Needed: 80,000 rollers a year, two for each car door check, to run along the edge of a steel arm 12 mm thick that may sit 1.5 mm to either side of the roller's middle. Each turns on a hard sleeve, 8.9 mm in diameter and 20.7 mm long, held between two flat sheet-steel sides that touch the sleeve's ends. The arm's notches have radii of 8.5 mm and more, and the seat at its end, which the roller must fill closely, has 7.6 mm. Rolling load is 235 to 430 N; at the door's stop the roller stands still under 3.8 kN. It gets grease once, at assembly, for 50,000 door openings in damp and dust.

The 7.6 mm seat sets the outside diameter at 15 mm. A tread 17 mm long, less 0.4 mm chamfers, covers the 12 mm arm even when it sits 1.5 mm off the middle.

A 12 mm hub stands out 1.6 mm at each end and keeps the tread off the sheet sides. Over the hubs the roller measures 20.2 mm, so it has 0.5 mm of end play on the sleeve. The 9 mm bore gives 0.1 mm of running play.

Since grease is added only once, a groove 4 mm wide and 0.4 mm deep in the bore stores it. The bore that remains carries the stop load at 3,800/(8.9 × 16.2) = 26 MPa.

Every face is round about one axis, so the roller is turned from bar. Case-hardened 16MnCr5 gives a hard tread and bore over a tough core, and zinc plating protects it from damp.

The model, in FreeCAD:

```python
"""Roller. The tread's fine knurl is made but drawn smooth."""

import FreeCAD as App
import Part
from FreeCAD import Vector

SHEET = 2.5
FORK_WIDTH = 26  # over the two sheet sides that hold the sleeve
FORK_GAP = FORK_WIDTH - 2 * SHEET
ROLLER_D, ROLLER_LENGTH, ROLLER_CHAMFER = 15, 17, 0.4
ROLLER_BORE, GREASE_D, GREASE_WIDTH = 9, 9.8, 4  # a groove in the bore stores grease
SLEEVE_LENGTH = FORK_GAP - 0.3
ROLLER_HUB_D, ROLLER_HUB_R, ROLLER_SPAN = 12, 0.6, SLEEVE_LENGTH - 0.5  # hubs keep the knurl off the sheet


def centred_cylinder(diameter, length):
    return Part.makeCylinder(diameter / 2, length, Vector(0, 0, -length / 2))


hub = centred_cylinder(ROLLER_HUB_D, ROLLER_SPAN)
groove = centred_cylinder(GREASE_D, GREASE_WIDTH)
bore = centred_cylinder(ROLLER_BORE, ROLLER_SPAN + 2)

roller = centred_cylinder(ROLLER_D, ROLLER_LENGTH)
rims = [e for e in roller.Edges if isinstance(e.Curve, Part.Circle)]
roller = roller.makeChamfer(ROLLER_CHAMFER, rims)
roller = roller.fuse(hub).removeSplitter()

# the inner corners, where the hubs meet the roller's ends
corners = [
    e
    for e in roller.Edges
    if isinstance(e.Curve, Part.Circle)
    and abs(e.Curve.Radius - ROLLER_HUB_D / 2) < 1e-4
    and abs(abs(e.Curve.Center.z) - ROLLER_LENGTH / 2) < 1e-4
]
roller = roller.makeFillet(ROLLER_HUB_R, corners)

roller = roller.cut(bore).cut(groove)

result = roller
Part.show(result)
```
